We need the top and bottom member of a cabinet door's frame, one design for both places. Four doors in each machine make 96 pieces a year.

The door is 570 mm wide and 678 mm high outside. The uprights at both sides have the same section as this member, and all four visible faces must meet without a step or an open end. The corners are held by bought cleats whose legs are 30 x 15 mm in section; they are pushed into the members and crimped.

The frame holds a sheet 3 mm thick, 494 x 602 mm, centred in the door, with a rubber strip behind it. Measured from the front face, the sheet's front is at 4 mm. Someone may lean on the middle of the member with 100 N; it should give less than 1 mm. Hands touch it every day.

Ends cut at 45 degrees let the front faces meet at the corners and hide the hollow section. The member is sawn from 6063-T6 door profile, 570 mm long at its outer edge.

The section is 45 mm wide and 20 mm deep. Its closed chamber, 30 x 15 mm, fits the corner cleats and has 2.5 mm walls that can be crimped. The chamber also gives the stiffness: with about 14,900 mm⁴, 100 N in the middle of 570 mm bends it 0.4 mm.

A groove 5 mm wide and 8 mm deep starts 4 mm behind the front face. The 3 mm sheet reaches 7 mm into it, with 1 mm to spare at the bottom, and the other 2 mm of width is for the rubber that presses the sheet forward. Anodising protects the surface from daily handling.

The part in FreeCAD (millimetres):

```python
"""Door rail."""

import FreeCAD as App
import Part
from FreeCAD import Vector

DOOR_W = 570
DOOR_T = 20
BORDER = 45
DOOR_WALL = 2.5
INFILL_Y = 4
GROOVE_W = 5
GROOVE_DEEP = 8
CHAMBER = 30


def polygon_face(points):
    return Part.Face(Part.makePolygon([Vector(*p) for p in points + points[:1]]))


def door_section():
    front, back, root = INFILL_Y, INFILL_Y + GROOVE_W, BORDER - GROOVE_DEEP
    wall = CHAMBER + 2 * DOOR_WALL
    outline = polygon_face([(0, 0), (BORDER - 2, 0), (BORDER, 2), (BORDER, front), (root, front), (root, back), (BORDER, back), (BORDER, back + DOOR_WALL),
                            (wall, back + DOOR_WALL), (wall, DOOR_T), (0, DOOR_T)])
    chamber = Part.makePlane(CHAMBER, DOOR_T - 2 * DOOR_WALL, Vector(DOOR_WALL, DOOR_WALL, 0))
    return outline.cut(chamber).Faces[0]


def door_member(length):
    """A mitred length of door profile along z, its outer edge on x = 0."""
    margin = 1
    section = door_section()
    section.translate(Vector(0, 0, -length / 2 - margin))
    bar = section.extrude(Vector(0, 0, length + 2 * margin))

    # the space between the two mitre planes, a little larger than the profile
    near, far = -margin, BORDER + margin
    mitres = polygon_face([(near, -margin, near - length / 2), (far, -margin, far - length / 2),
                           (far, -margin, length / 2 - far), (near, -margin, length / 2 - near)])
    return bar.common(mitres.extrude(Vector(0, DOOR_T + 2 * margin, 0)))


def make_door_rail():
    return door_member(DOOR_W)


result = make_door_rail()
Part.show(result)
```
